This part joins a drone's fixed inner arm to its folding outer arm; 180 a year. Sizes are in mm, x along the arm from the hub, y to the left. The inner arm, an octagon 36 across flats, ends at x 365, with M3 threads on top and 3.1 holes in both sides at x 322 and 350. A knuckle 29 high, with a 1 mm washer at each end, turns on an upright M5 bolt at (378, -30), 112° clockwise from straight. It carries a 35 tube starting at x 396 and forms the right half of a split sleeve; this part is the left half. A hand collar locks both: 46 thread, 6 lead, to x 422, then a 7° cone of radius 21.4 at x 428. A stowage clip with a 14 wide stem swings from 15° to 165° about an M3 bolt at (372, 33), its lugs 21.5 apart. Wires pass inside. Rotor lift is 150 N at x 825.

The lift bends the joint with 150 N x 0.447 m = 67 N m at the pivot, and a bolt with clearance would let the rotor wobble. So the load goes through a half-shell tongue, with the collar's thread and cone on its outside. Inside, two flanks form a V that touches the tube, with up to 0.8 mm of relief between them, so the tube always seats on the same two lines. The tongue alone sees about 32 MPa before the thread's notch.

Two cheeks 8.3 mm thick hold the pivot. They are pocketed to 3.3 mm between ribs. The back wall of their gap stops the folded arm at 112°. A 31 mm bore passes the wires.

The arm's socket has 0.3 mm of play for adhesive. Two screws clamp the top flat, and the tips of four more key the sides. A 20 mm high lug with shoulders carries the clip and limits its swing.

At 180 a year, investment casting in A356 forms thread, ribs and lug together. Only the V is milled and the holes drilled, four of them with M3 threads.

CAD program (CadQuery, mm):

```python
"""Hinge fork."""

import math
import cadquery as cq

SLIP = 0.3  # play of the inner arm in its socket, across the flats
CLEAR = {2.5: 2.7, 3: 3.4, 4: 4.5, 5: 5.3}  # clearance holes
INNER_FLATS = 36
INNER_END = 365
FORK_START, FORK_D = 312, 43
FORK_SCREWS, FORK_SEAT, FORK_BOSS = (322, 350), 22.8, 7.5  # two screws clamp the arm's top flat; the tips of four more key its sides
BLOCK_START, BLOCK_END, BLOCK_HALF, BLOCK_SIDE, CHEEK_POCKET = 358, 386, 24, -42, 5
FOLD_X, FOLD_Y, FOLD_ANGLE = 378, -30, 112
KNUCKLE_R, KNUCKLE_HALF = 8, 14.5
FOLD_WASHER, FOLD_PLAY = (5.3, 10, 1), 0.4
CHEEK_Z = KNUCKLE_HALF + FOLD_PLAY / 2 + FOLD_WASHER[2]
FOLD_NUT_Z, WIRE_WAY = -19, 2 * CHEEK_Z
SPLIT, END_GAP = 1, 0.5  # gaps between the fork's tongue and the knuckle: along the split, and at the ends
CRADLE_ANGLE, CRADLE_RELIEF = 20, 0.3  # the tube wedges between two flanks of the tongue and stays clear of the rest
THREAD_D, THREAD_DEPTH, THREAD_LEAD, THREAD_END = 46, 1.5, 6, 422
THREAD_FLANK = 0.4
THREAD_LEAD_IN = (2.5, 1.4)
CONE_START, TONGUE_END, SLEEVE_END = 428, 440, 465
CONE_R = 21.4
CONE_ANGLE = 7
TUBE_D = 35
TUBE_START = 396
CLIP_X = 372
CLIP_Y = 33
CLIP_WIDTH = 14
CLIP_LUG = 10
CLIP_RANGE = (15, 165)


def rod(d, start, end):
    """A round bar between two points."""
    way = cq.Vector(*end) - cq.Vector(*start)
    return cq.Workplane(obj=cq.Solid.makeCylinder(d / 2, way.Length, cq.Vector(*start), way))


def octagon(flats, x):
    """The inner arm's section, standing across it at x."""
    r = flats / 2 / math.cos(math.pi / 8)
    angles = [math.radians(22.5 + 45 * i) for i in range(8)]
    return cq.Wire.makePolygon([cq.Vector(x, r * math.cos(a), r * math.sin(a)) for a in angles], close=True)


def swung(pivot, angle, x, y):
    """The point (x, y) from the pivot, turned about it by the angle."""
    c, s = math.cos(math.radians(angle)), math.sin(math.radians(angle))
    return (pivot[0] + x * c - y * s, pivot[1] + x * s + y * c)


FORK_SEATS = [cq.Location((x, 0, FORK_SEAT)) for x in FORK_SCREWS]
FORK_KEYS = [cq.Location((0, 0, 0), (1, 0, 0), angle) * seat for angle in (-90, 90) for seat in FORK_SEATS]
FOLD_STOP = [swung((FOLD_X, FOLD_Y), -FOLD_ANGLE, run, -KNUCKLE_R) for run in (6, 20)]


def seat_rods(seats, d, depth):
    """Round bars that reach inwards from the screws' seats."""
    return cq.Workplane("XY").pushPoints(seats).cylinder(
        depth, d / 2, direct=cq.Vector(0, 0, -1), centered=(True, True, False)
    )


def thread_groove(floor_r, open_r, floor_width, x):
    """One turn of a right-handed trapezoidal groove about the arm's axis, from x."""
    open_width = floor_width + 2 * THREAD_FLANK * abs(open_r - floor_r)
    corners = ((floor_r, -floor_width), (open_r, -open_width), (open_r, open_width), (floor_r, floor_width))
    turn = (
        cq.Workplane("XZ")
        .polyline([(r, width / 2) for r, width in corners])
        .close()
        .sweep(cq.Wire.makeHelix(THREAD_LEAD, THREAD_LEAD, floor_r), isFrenet=True, clean=False)
    )
    return turn.val().moved(cq.Location(cq.Plane((x, 0, 0), (0, 1, 1), (1, 0, 0))))


GROOVE_FLOOR = THREAD_LEAD / 2 - THREAD_FLANK * THREAD_DEPTH


def cone_r(x):
    return CONE_R - (x - CONE_START) * math.tan(math.radians(CONE_ANGLE))


def half_sleeve(side):
    """One half of the threaded cone that the fork (1) and the knuckle (-1) form. Its cone is centred on its own split face, so the collar bears on its crown."""
    crest, (run, drop) = THREAD_D / 2, THREAD_LEAD_IN
    sleeve = (
        cq.Workplane("XZ")
        .polyline([(BLOCK_END, 0), (THREAD_END, 0), (THREAD_END, crest - drop), (THREAD_END - run, crest), (BLOCK_END, crest)])
        .close()
        .revolve(360, (0, 0, 0), (1, 0, 0))
    )
    for x in range(BLOCK_END - 2 * THREAD_LEAD, THREAD_END + THREAD_LEAD, THREAD_LEAD):
        sleeve = sleeve.cut(thread_groove(THREAD_D / 2 - THREAD_DEPTH, THREAD_D / 2 + 0.5, GROOVE_FLOOR, x))
    half = (
        cq.Workplane("XY")
        .box(TONGUE_END, THREAD_D, 2 * THREAD_D, centered=(False, True, True))
        .translate((0, side * (SPLIT + THREAD_D) / 2, 0))
    )
    cone = [(THREAD_END, SPLIT / 2), (TONGUE_END, SPLIT / 2), (TONGUE_END, cone_r(TONGUE_END)), (CONE_START, CONE_R), (THREAD_END, CONE_R)]
    tongue = (
        cq.Workplane("XZ", origin=(0, side * SPLIT / 2, 0))
        .polyline([(x, y - SPLIT / 2) for x, y in cone])
        .close()
        .revolve(180, (0, 0, 0), (-side, 0, 0))
    )
    return sleeve.intersect(half).union(tongue)


def cradle(stock=0.0):
    """The tube's room in the tongue: two flanks that touch the tube, and a relief between them."""
    r, slope = TUBE_D / 2 - stock, math.radians(CRADLE_ANGLE)
    start, length = (TUBE_START - END_GAP, 0, 0), SLEEVE_END - TUBE_START
    flanks = (
        cq.Workplane("YZ", origin=start)
        .polyline([(r / math.sin(slope), 0), (0, r / math.cos(slope)), (-r, r / math.cos(slope)), (-r, -r / math.cos(slope)), (0, -r / math.cos(slope))])
        .close()
        .extrude(length)
    )
    return (
        cq.Workplane("YZ", origin=start)
        .center(-r, 0)
        .slot2D(2 * r + SPLIT + 2 * (r + CRADLE_RELIEF), 2 * (r + CRADLE_RELIEF))
        .extrude(length)
        .intersect(flanks)
    )


def clip_flank(angle, side, run):
    """A point on the flank of the clip's stem, with the clip at that angle."""
    return swung((CLIP_X, CLIP_Y), angle, run, side * CLIP_WIDTH / 2)


def fork_casting(stock=0.0):
    """The fork before it is drilled, with that much stock in its cradle."""
    # A fan of ribs spreads from the pivot on both cheeks
    floor, depth = BLOCK_HALF - CHEEK_POCKET, 2 * CHEEK_POCKET
    pivot = (FOLD_X, FOLD_Y, floor)
    ribs = (
        cq.Workplane("XY", origin=pivot)
        .polarArray(24, 95, 25, 4, fill=False)
        .box(40, 2, depth, centered=(True, True, False))
        .union(cq.Workplane("XY", origin=pivot).circle(7.5).extrude(depth))
        .union(cq.Workplane("XY", origin=pivot).moveTo(0, -7).rect(12, 14).extrude(depth))
    )
    pockets = (
        cq.Workplane("XY", origin=(CLIP_X, FOLD_Y + 11, floor))
        .rect(BLOCK_END - BLOCK_START - 5, 40)
        .extrude(depth)
        .edges("|Z")
        .fillet(3)
        .cut(ribs)
        .mirror("XY", union=True)
        .cut(rod(FORK_D - 1, (FORK_START, 0, 0), (INNER_END + 2, 0, 0)))
    )

    block = (
        cq.Workplane("XY", origin=(BLOCK_START, BLOCK_SIDE, -BLOCK_HALF))
        .box(BLOCK_END - BLOCK_START, BLOCK_HALF - BLOCK_SIDE, 2 * BLOCK_HALF, centered=False)
        .edges("|Z and <Y")
        .fillet(6)
        .edges("|X and >Y")
        .fillet(21)
    )
    fork = (
        half_sleeve(1)
        .cut(cradle(stock))
        .union(rod(FORK_D, (FORK_START, 0, 0), (BLOCK_START, 0, 0)))
        .union(block)
        .cut(pockets)
    )

    # The gap for the knuckle and the wires; its back wall stops the folded arm
    gap = (
        cq.Workplane("XY", origin=(0, 0, -CHEEK_Z))
        .polyline([*FOLD_STOP, (BLOCK_END + 1, FOLD_STOP[1][1]), (BLOCK_END + 1, 0), (FOLD_STOP[0][0], 0)])
        .close()
        .extrude(2 * CHEEK_Z)
    )
    nut = (
        cq.Workplane("XY", origin=(FOLD_X, FOLD_Y, FOLD_NUT_Z))
        .polygon(6, 2 * 4.15 / math.cos(math.pi / 6))  # M5 nut
        .extrude(-BLOCK_HALF)
    )
    fork = fork.cut(gap).cut(rod(WIRE_WAY - 0.4, (INNER_END, 0, 0), (TUBE_START, 0, 0))).cut(nut)

    # The clip's lug, with a shoulder at each end of its swing
    front, back = ([clip_flank(angle, side, run) for run in (0, 12)] for angle, side in zip(CLIP_RANGE, (-1, 1)))
    lug = (
        cq.Workplane("XY", origin=(0, 0, -CLIP_LUG))
        .polyline([(back[1][0], 20), (front[1][0], 20), front[1], front[0], back[0], back[1]])
        .close()
        .extrude(2 * CLIP_LUG)
        .union(rod(CLIP_WIDTH + 3, (CLIP_X, CLIP_Y, -CLIP_LUG), (CLIP_X, CLIP_Y, CLIP_LUG)))
        .union(
            cq.Workplane("XY", origin=(CLIP_X, CLIP_Y - CLIP_WIDTH / 4, 0))
            .box(CLIP_WIDTH + 1.5, CLIP_WIDTH / 2, 2 * CLIP_LUG)
        )
    )
    fork = fork.union(lug)

    # Socket for the inner arm
    middle = sum(FORK_SCREWS) / 2
    socket = cq.Solid.extrudeLinear(
        octagon(INNER_FLATS + SLIP, FORK_START), [], cq.Vector(INNER_END - FORK_START, 0, 0)
    )
    mouth = cq.Solid.makeLoft(
        [octagon(INNER_FLATS + SLIP + 1, FORK_START), octagon(INNER_FLATS + SLIP, FORK_START + 0.8)], True
    )
    return (
        fork.union(seat_rods(FORK_SEATS + FORK_KEYS, FORK_BOSS, 3))
        .union(rod(13, (middle, 0, 19), (middle, 0, FORK_D / 2 + 1)))
        .cut(cq.Workplane(obj=socket))
        .cut(cq.Workplane(obj=mouth))
    )


casting = fork_casting()
fork = (
    casting.cut(rod(CLEAR[5], (FOLD_X, FOLD_Y, -BLOCK_HALF), (FOLD_X, FOLD_Y, BLOCK_HALF)))
    .cut(rod(CLEAR[3], (CLIP_X, CLIP_Y, -CLIP_LUG), (CLIP_X, CLIP_Y, CLIP_LUG)))
    .cut(seat_rods(FORK_SEATS, CLEAR[3], FORK_SEAT / 2))
    .cut(seat_rods(FORK_KEYS, 3, FORK_SEAT / 2))
)

result = fork
```
